This roller cuts a pasta sheet into 8.5 mm noodles together with a mate, whose axis is parallel and 16 mm away. Lengths count from the middle, to the right. The mate is 17.6 mm across; its eight full lands are 8.45 mm wide, centred from -63.75 to 55.25 mm at 17 mm pitch, and a narrow one runs from 68 to 72.5 mm. Between them its grooves are 10 mm across at the floor. Sprung comb teeth, 7.75 mm wide, will press 5 mm from our axis to clear the grooves. The roller turns in plastic bushes with an 11 mm bore, whose flange faces are at ±73.5 mm and outer ends at ±76.3 mm. A gear with an 8 mm bore, 5.2 mm wide, sits from 76.4 to 81.6 mm and brings up to 2 N m. Covers begin at ±86.7 mm. It touches moist dough and is only brushed clean; 50,000 are made a year.

The sheet is sheared between edges that pass each other, so this roller repeats the mate's pattern, shifted by one strip. Its lands are 17.6 mm across and overlap the mate's by 1.6 mm. The full grooves are 8.55 mm wide, which leaves 0.05 mm beside each land, and go down to 10 mm, where the comb presses; 2.2 mm remains there for the noodle.

I turn it from 303 stainless bar, which cuts well and needs no plating, and plunge the grooves. The journals are 10.75 mm for the 11 mm bushes. A 13 mm collar at each end faces the bush flange with 0.3 mm of play, so the sharp lands never rub on it.

The gear goes on a knurled seat of 8.02 mm against a shoulder just outside the bush. There 2 N m gives only 20 MPa in torsion. Both ends have lathe centres, since the bar is long and slim.

CAD program (CadQuery, mm):

```python
"""Wide front cutter."""

import math
import cadquery as cq

HALF = 75
PLATE_T = 1
PLATE_OUT = HALF + PLATE_T
BUSH_FLANGE = 1.5
END_PLAY = 0.3
EDGE = 0.4
LIGHT_PRESS = 0.02
JOURNAL_D = 10.75
SEAT_D = 8
BODY = HALF - BUSH_FLANGE - END_PLAY
GEAR_X = PLATE_OUT + 0.4
GEAR_W = 5.2
STUB_END = GEAR_X + GEAR_W
CENTRE_D = 4  # lathe centres
CUTS = {"Wide": 8.5, "Medium": 4.3, "Fine": 2.3}
CUTTER_D, CUTTER_ROOT, CUT_HALF, COLLAR_D, SIDE_PLAY = 17.6, 10, 72.5, 13, 0.05


def grooves(cut, front):
    """From and to of each groove; the rear cutter has its grooves opposite the front one's lands."""
    count = int((CUT_HALF - 2) / cut)
    edges = [-CUT_HALF, *[k * cut for k in range(-count, count + 1)], CUT_HALF]
    return [(a - SIDE_PLAY / 2, b + SIDE_PLAY / 2) for k, (a, b) in enumerate(zip(edges, edges[1:]), -count - 1) if k % 2 != front]


def journal(end, d=JOURNAL_D):
    """A plain journal, from its end to the roller's shoulder."""
    return [(d / 2 - EDGE, end), (d / 2, end - EDGE), (d / 2, BODY)]


def centre(d, end):
    return [(0, end - d / 2 / math.tan(math.radians(30))), (d / 2, end)]


def leftward(profile):
    return [(r, -z) for r, z in profile]


GEAR_END = [((SEAT_D + LIGHT_PRESS) / 2 - EDGE, STUB_END), ((SEAT_D + LIGHT_PRESS) / 2, STUB_END - EDGE), ((SEAT_D + LIGHT_PRESS) / 2, GEAR_X),
            (JOURNAL_D / 2, GEAR_X), (JOURNAL_D / 2, BODY)]  # the seat is knurled

COLLAR = [(COLLAR_D / 2, BODY), (COLLAR_D / 2, CUT_HALF), (CUTTER_D / 2, CUT_HALF)]
cut = CUTS["Wide"]
front = True

cutter = (
    cq.Workplane("XZ")
    .polyline([*leftward(centre(CENTRE_D, STUB_END) + journal(STUB_END) + COLLAR),
               *reversed(centre(CENTRE_D, STUB_END) + GEAR_END + COLLAR)])
    .close()
    .revolve(360, (0, 0, 0), (0, 1, 0))
)
for a, b in grooves(cut, front):
    ring = cq.Workplane("XY", origin=(0, 0, a)).circle(CUTTER_D).circle(CUTTER_ROOT / 2).extrude(b - a)
    cutter = cutter.cut(ring)

result = cutter
```
